This housing joins a welding robot's lower arm to its rolling upper arm. Datum: middle of the elbow axis; x forward, y left along that axis, z up.

- Elbow reducer, from the right: seat at y = −68, body 172 × 28, flange 216, twelve M10 on 196.
- Its motor, from the left: face at y = 68, pilot 110, four M8 on 145.
- Roll cartridge, on the line z = 200: seat at x = 205, spigot 144, flange 170, twelve M6 on 158.
- Roll gearbox: flat face at x = −72, four M6, two 6 mm dowels.
- Wire feeder, 11 kg: z = 298, four M8, 170 × 64 about x = 80.
- Harness, 19 thick: enters from the right at x = 190, z = 110.
- Motor guard, on the motor's face: two M8 at x = 80, z = 40 and −45.
- Transport buffer, 40 across: one M8 in front, at x = 122, z = −22.
- Zero mark of the roll axis, on the barrel's left: flat at y = 90.5, two M3 at x = 221, z = 190 and 210.

The lower arm's buffer, 52 across, circles at 148 radius (y = −114 to −94) and must be stopped 2° past −80° and +206°, at about 70 kN. Peak elbow torque is 2,250 N m. IP54. Every kilogram loads the shoulder. 400 yearly.

Two crossing drums with closed rooms and seats on five sides call for a casting. A356 in sand suits 400 a year and keeps the mass at the elbow down. Cores form the roll barrel, the elbow drum and a harness room between them; the seats are then milled.

The barrel is 184 mm across, which leaves about 6 mm of metal round the recess for the 170 mm cartridge flange. The harness room steps round the motor's pocket, so a wall remains between them. From there a passage leads out through the gearbox face.

The buffer meets two posts, 36 mm across at the tip, standing outside the elbow drum. A single post would take 70 kN as a plain cantilever. A web joins the two, 18 mm thick where it leaves the wall and 16 mm at its tip, so each blow is braced against the other post. The blow comes 26° off the web's line, so about 31 kN of it still bends the struck post sideways. The force is an estimate, and the posts need a crash test.

Two raised pads carry the feeder, so only they need milling on top.

The model, in CadQuery:

```python
"""Elbow casing."""

import math
import cadquery as cq

ELBOW_OFFSET = 200
LIMITS = {"U": (-80, 206)}
DRAFT = 1.5
STOCK = 3
LEAD = 0.5
PITCH = {3: 0.5, 4: 0.7, 5: 0.8, 6: 1, 8: 1.25, 10: 1.5, 12: 1.75, 16: 2, 20: 2.5}
TAP_DRILL = {3: 2.5, 4: 3.3, 5: 4.2, 6: 5, 8: 6.8, 10: 8.5, 12: 10.2, 16: 14, 20: 17.5}
WAYS = {"+x": ((0, 1, 0), (1, 0, 0)), "-x": ((0, -1, 0), (-1, 0, 0)), "+y": ((-1, 0, 0), (0, 1, 0)),
        "-y": ((1, 0, 0), (0, -1, 0)), "+z": ((1, 0, 0), (0, 0, 1)), "-z": ((1, 0, 0), (0, 0, -1))}


def facing(way, x=0, y=0, z=0):
    """A workplane on a face that looks that way; on upright faces its y points up."""
    return cq.Workplane(cq.Plane((x, y, z), *WAYS[way]))


def polar(radius, angle):
    return radius * math.cos(math.radians(angle)), radius * math.sin(math.radians(angle))


def ring(circle, count, start=0):
    return [polar(circle / 2, start + 360 * k / count) for k in range(count)]


def corners(width, height):
    return [(u * width / 2, v * height / 2) for u in (-1, 1) for v in (-1, 1)]


def outline(*points):
    """A sketch through corners (x, y), or (x, y, radius) where they are rounded."""
    sketch = cq.Sketch().face(cq.Wire.makePolygon([cq.Vector(p[0], p[1]) for p in points], close=True))
    for x, y, *radius in points:
        if radius:
            sketch = sketch.reset().vertices(cq.selectors.NearestToPointSelector((x, y, 0))).fillet(radius[0])
    return sketch.reset()


def drum(at, *profile):
    """A body of revolution about the normal of a workplane, through corners (radius, z, edge radius)."""
    section = cq.Plane(at.plane.origin, at.plane.xDir, at.plane.yDir * -1)
    return cq.Workplane(section).placeSketch(outline(*profile)).revolve(360, (0, 0, 0), (0, 1, 0))


def taper(depth):
    return abs(depth) * math.tan(math.radians(DRAFT))


def slab(points, half, edge):
    """A side outline (x, z), drawn from the parting plane to the right and to the left with draft."""
    return (
        cq.Workplane("XZ")
        .placeSketch(outline(*points))
        .extrude(half, taper=DRAFT)
        .faces("<Y")
        .edges()
        .fillet(edge)
        .mirror("XZ", union=True)
    )


def pocket(at, width, height, radius, depth):
    """Room for a rounded rectangle that stands on its floor."""
    return at.placeSketch(cq.Sketch().rect(width, height).vertices().fillet(radius).reset()).extrude(depth)


def seat(at, d, depth):
    """A bore with a lead at its mouth."""
    return drum(at, (0, -depth), (d / 2, -depth), (d / 2, -LEAD), (d / 2 + LEAD, 0), (0, 0))


def tapped(at, points, d, depth):
    """Threads, with the tap drill run on below them."""
    drilled = at.pushPoints(points).circle(TAP_DRILL[d] / 2).extrude(-depth - 2 * PITCH[d])
    return drilled.union(at.pushPoints(points).circle(d / 2).extrude(-depth))


def screw_taps(at, points, d, length, grip):
    """Threads for screws of this length that clamp a part of thickness grip."""
    return tapped(at, points, d, length - grip + 2 * PITCH[d])


def plugged(at):
    """A spot-faced M10 hole for a screw plug."""
    return at.circle(18 / 2).extrude(14).union(tapped(at, [(0, 0)], 10, 11))


def home(at):
    """Mastering hole in the skin at a joint, for a two-pin gauge."""
    return at.workplane(offset=1).circle(4 / 2).extrude(-6)


JOINT_FACE = -100
U_SEAT = -68
U_MOTOR_FACE = 68
U_AT = facing("-y", y=U_SEAT)
U_MOTOR_AT = facing("+y", y=U_MOTOR_FACE)
U_UNIT_FLANGE_D, U_UNIT_FLANGE, U_UNIT_BODY, U_UNIT_DEPTH = 216, 22, 172, 28
U_MOTOR_FLANGE, U_MOTOR_PILOT, U_MOTOR_CIRCLE = 12, 110, 145
U_SEAL = (40, 55, 8)  # DIN 3760
OVERRUN, STOP_SLEEVE, STOP_POST_R = 2, (52, 30, 20), 18  # a sleeved screw head on the lower arm meets one of two cast posts
U_STOP = (148, -68)
U_POST_H = 110
U_POST_WEB = 22


def stop_posts(stop, turns):
    """Where the two posts stand for a stop that turns between these angles."""
    radius, angle = stop
    beyond = OVERRUN + 2 * math.degrees(math.asin((STOP_SLEEVE[0] / 2 + STOP_POST_R) / (2 * radius)))
    return [polar(radius, angle + turn) for turn in (min(turns) - beyond, max(turns) + beyond)]


def stop_post(at, height):
    return drum(at, (0, 0), (STOP_POST_R + taper(height), 0), (STOP_POST_R, height, 2), (0, height))


R_SEAT = 205
BARREL_FRONT = 230
BARREL_BACK = -72
R_SLEEVE_D = 144
R_SLEEVE_FLANGE = 170
BARREL_AT = facing("+x", z=ELBOW_OFFSET)
R_SLEEVE_AT = facing("+x", R_SEAT, 0, ELBOW_OFFSET)
GEAR_CASE_AT = facing("-x", BARREL_BACK, 0, ELBOW_OFFSET)
BARREL_HOME_AT = facing("+y", 221, 90.5, ELBOW_OFFSET)

ELBOW_R = 122
BARREL_R, FEEDER_PAD, CASING_HALF = 92, 298, 84
CASING_NECK = [(BARREL_BACK - 6, 40), (100, 30), (140, 62, 30), (216, 92, 24), (216, 215, 20), (BARREL_BACK - 6, 215, 20)]
CASING_BOX = [(BARREL_BACK - 7, 96, 12), (-20, 96, 12), (-20, 290, 16), (BARREL_BACK - 7, 290, 12)]
FEEDER_PLATE_T = 8
FEEDER_AT = facing("+z", 80, 0, FEEDER_PAD)
GEAR_CASE_SCREWS = [(-38, 70), (38, 70), (-66, -76), (72, -8)]
GEAR_CASE_DOWELS = [(-70, 0), (70, 20)]
HARNESS_HOLE = (54, -52)
HARNESS_ROOM = [(-46, 122, 14), (50, 122, 20), (96, 80, 14), (190, 100, 14), (160, 190, 14), (-46, 190, 14)]  # leaves a wall to the U motor's pocket
INLET_X, INLET_Z = 190, 110  # the harness passes the lower arm's lug with the elbow turned right over
CASING_INLET = facing("-y", INLET_X, -80, INLET_Z)
BUFFER_AT = facing("+x", ELBOW_R, 0, -22)  # the folded arm rests on its transport bracket here
BARREL_PLUG_AT = facing("+y", 141, BARREL_R - 2, ELBOW_OFFSET)
U_GREASE = [facing("-z", 0, y, 3 - ELBOW_R) for y in (-24, 24)]  # air vent for the first filling, and inlet
GUARD_T = 5

# Cast skin
casing = drum(facing("-y"), (0, -U_MOTOR_FACE - STOCK), (ELBOW_R - 2, -U_MOTOR_FACE - STOCK, 6), (ELBOW_R + 1, 0),
              (ELBOW_R - 2, STOCK - JOINT_FACE), (0, STOCK - JOINT_FACE))
casing = casing.union(drum(BARREL_AT, (0, -56), (BARREL_R - 2, -56, 14), (BARREL_R, BARREL_FRONT + STOCK, 3), (0, BARREL_FRONT + STOCK)))
casing = casing.union(slab(CASING_NECK, CASING_HALF - 1, 14))
casing = casing.union(slab(CASING_BOX, CASING_HALF + 2, 8))
for x in (-5, 165):  # pads for the feeder's plate
    casing = casing.union(slab([(x - 22, 262), (x + 22, 262), (x + 17, FEEDER_PAD + 4, 7), (x - 17, FEEDER_PAD + 4, 7)], 48, 4))
casing = casing.union(drum(BUFFER_AT, (0, -14), (25, -14), (22, STOCK, 2), (0, STOCK + 3)))

posts = stop_posts(U_STOP, [-v for v in LIMITS["U"]])
for x, z in posts:
    casing = casing.union(stop_post(facing("-y", x, 0, z), U_POST_H))
(x1, z1), (x2, z2) = posts
web = (  # braces each post against the other, 26 degrees off the line of the blow
    cq.Workplane("XZ")
    .center((x1 + x2) / 2, (z1 + z2) / 2)
    .slot2D(math.hypot(x2 - x1, z2 - z1) + U_POST_WEB, U_POST_WEB, math.degrees(math.atan2(z2 - z1, x2 - x1)))
    .extrude(U_POST_H - 2, taper=DRAFT)
)
casing = casing.union(web)

# Cast rooms
casing = casing.cut(drum(BARREL_AT, (0, -90), (52, -90), (52, -50, 5), (76, -30, 8), (79, 164, 6), (69, 174, 3), (69, R_SEAT + STOCK, 2),
                         (82, R_SEAT + STOCK, 3), (82, 240), (0, 240)))
casing = casing.cut(slab(HARNESS_ROOM, CASING_HALF - 11, 8))
casing = casing.cut(GEAR_CASE_AT.workplane(offset=18).center(*HARNESS_HOLE).circle(17).extrude(-70))  # the harness passes to the rear cover
casing = casing.cut(drum(facing("-y"), (0, -80), (23, -80), (23, -44, 3), (102, -44, 10), (102, 36, 6), (83, 40, 2), (83, 71, 2),
                         (107, 71, 3), (107, 112), (0, 112)))

# Machined features
cuts = [
    # U joint and its reducer
    facing("-y", y=JOINT_FACE).circle(ELBOW_R + 2).extrude(5),
    U_AT.circle((U_UNIT_FLANGE_D + 4) / 2).extrude(U_SEAT - JOINT_FACE),
    seat(U_AT, U_UNIT_BODY, U_UNIT_DEPTH + 2),
    screw_taps(U_AT, ring(196, 12, 15), 10, 40, U_UNIT_FLANGE),
    # U motor, its seal and guard
    pocket(U_MOTOR_AT.center(-20, -30), 200, 210, 11, 18),
    seat(U_MOTOR_AT, U_MOTOR_PILOT, 4),
    seat(U_MOTOR_AT.workplane(offset=-4), U_SEAL[1], 16),
    screw_taps(U_MOTOR_AT, ring(U_MOTOR_CIRCLE, 4, 45), 8, 25, U_MOTOR_FLANGE),
    screw_taps(U_MOTOR_AT, [(-80, 40), (-80, -45)], 8, 20, GUARD_T),
    # Barrel
    facing("+x", BARREL_FRONT, 0, ELBOW_OFFSET).circle(BARREL_R + 2).extrude(6),
    R_SLEEVE_AT.circle((R_SLEEVE_FLANGE + 1) / 2).extrude(BARREL_FRONT - R_SEAT),
    seat(R_SLEEVE_AT, R_SLEEVE_D, 36),
    screw_taps(R_SLEEVE_AT, ring(158, 12, 15), 6, 30, 14),
    plugged(BARREL_PLUG_AT),
    pocket(BARREL_HOME_AT, 22, 42, 3.1, 4),
    # Gear case
    pocket(GEAR_CASE_AT, 190, 202, 11, 10),
    pocket(GEAR_CASE_AT.center(-81, -104), 60, 70, 22, 40),
    GEAR_CASE_AT.center(-55, -98).circle(34 / 2).extrude(40),
    screw_taps(GEAR_CASE_AT, GEAR_CASE_SCREWS, 6, 35, 22),
    GEAR_CASE_AT.pushPoints(GEAR_CASE_DOWELS).circle(6 / 2).extrude(-10),
    # Feeder's plate
    pocket(FEEDER_AT, 230, 110, 5, 8),
    screw_taps(FEEDER_AT, corners(170, 64), 8, 20, FEEDER_PLATE_T),
    # Harness inlet
    CASING_INLET.circle(38 / 2).extrude(8),
    CASING_INLET.circle(28 / 2).extrude(-40),
    # Buffer
    BUFFER_AT.circle(42 / 2).extrude(10),
    tapped(BUFFER_AT, [(0, 0)], 8, 13),
    # Mastering
    BARREL_HOME_AT.pushPoints([(0, -10), (0, 10)]).circle(3 / 2).extrude(-6),
    home(facing("-x", 1.5 - ELBOW_R, -87)),
    home(facing("-y", 196, -BARREL_R, ELBOW_OFFSET)),
]
for at in U_GREASE:  # drilled on into the grease room
    cuts += [plugged(at), at.circle(6 / 2).extrude(-30)]
for tool in cuts:
    casing = casing.cut(tool)

result = casing
```
